On a drone's top deck, each battery needs a level seat above a field of screw heads. The battery is 138 × 43 mm, weighs 0.5 kg, rests on a 1 mm rubber pad and is strapped down to the deck. From the battery's centre, M4 button heads, 7.6 mm across and 2.2 mm high, lie at (±18, −4) and (±18, 18), and M3 cap heads, 5.5 mm across and 3 mm high, at (±61.5, −19.1); all must stay open to a driver when the battery is off. The straps enter the deck 23 mm from the centre line on the inner side. In a hard landing the battery presses with 17 N. Four seats a year, for use outdoors at 0 to 40 °C, where they can get wet.

Height is what matters: the tallest screw head is 3 mm, so a 4.5 mm seat and the 1 mm pad keep the battery's soft case 2.5 mm above it. The load of 17 N is trivial for any plastic. I print the seat in PA12 powder, since four pieces a year pay for no mould and the flat plate is bonded to the deck as it comes.

The plate is 140 × 43 mm with rounded corners, 1 mm longer than the battery at each end. Its inner edge stays 1.5 mm clear of the straps.

Holes of 10 mm stand over all six screws, wide enough for the heads and a driver, so the deck's screws can be tightened without peeling the seat off. The two on each long side that lie nearest the edge break through it as open notches. Three windows, 20 × 29 mm, take out material between the screw holes and leave a frame 7 mm wide along both long edges.

CAD program (CadQuery, mm):

```python
"""Battery seat. Stands higher than the screw heads on the top deck, and leaves them open to a driver."""

import math
import cadquery as cq

ARM_ANGLES = (45, 135, 225, 315)
ROOT_SCREW_Y = 13
CLAMP_STATION, COLLAR_STATION = 100, 145
LEG_BOLTS = [(x, y) for x in (-18, 18) for y in (95, 117)]
PACK_L = 138
PACK_W = 43
PACK_Y = 99
SEAT_T = 4.5
SEAT_HOLE = 10
STRAP_X = 39


def polar(r, angle):
    return r * math.cos(math.radians(angle)), r * math.sin(math.radians(angle))


def swing(point, angle):
    c, s = polar(1, angle)
    return point[0] * c - point[1] * s, point[0] * s + point[1] * c


ROOT_BOLTS = [swing((r, y), a) for a in ARM_ANGLES for r in (CLAMP_STATION, COLLAR_STATION) for y in (-ROOT_SCREW_Y, ROOT_SCREW_Y)]
SEAT_HOLES = [(x, y - PACK_Y) for x, y in LEG_BOLTS + ROOT_BOLTS if abs(x) < PACK_L / 2 + 4 and abs(y - PACK_Y) < PACK_W / 2 + 4]

windows = (
    cq.Workplane("XY")
    .pushPoints([(-STRAP_X, 0), (0, 0), (STRAP_X, 0)])
    .rect(20, PACK_W - 14)
    .extrude(SEAT_T)
    .edges("|Z")
    .fillet(4)
)
holes = cq.Workplane("XY").pushPoints(SEAT_HOLES).circle(SEAT_HOLE / 2).extrude(SEAT_T)

result = (
    cq.Workplane("XY")
    .rect(PACK_L + 2, PACK_W)
    .extrude(SEAT_T)
    .edges("|Z")
    .fillet(4)
    .cut(windows)
    .cut(holes)
)
```
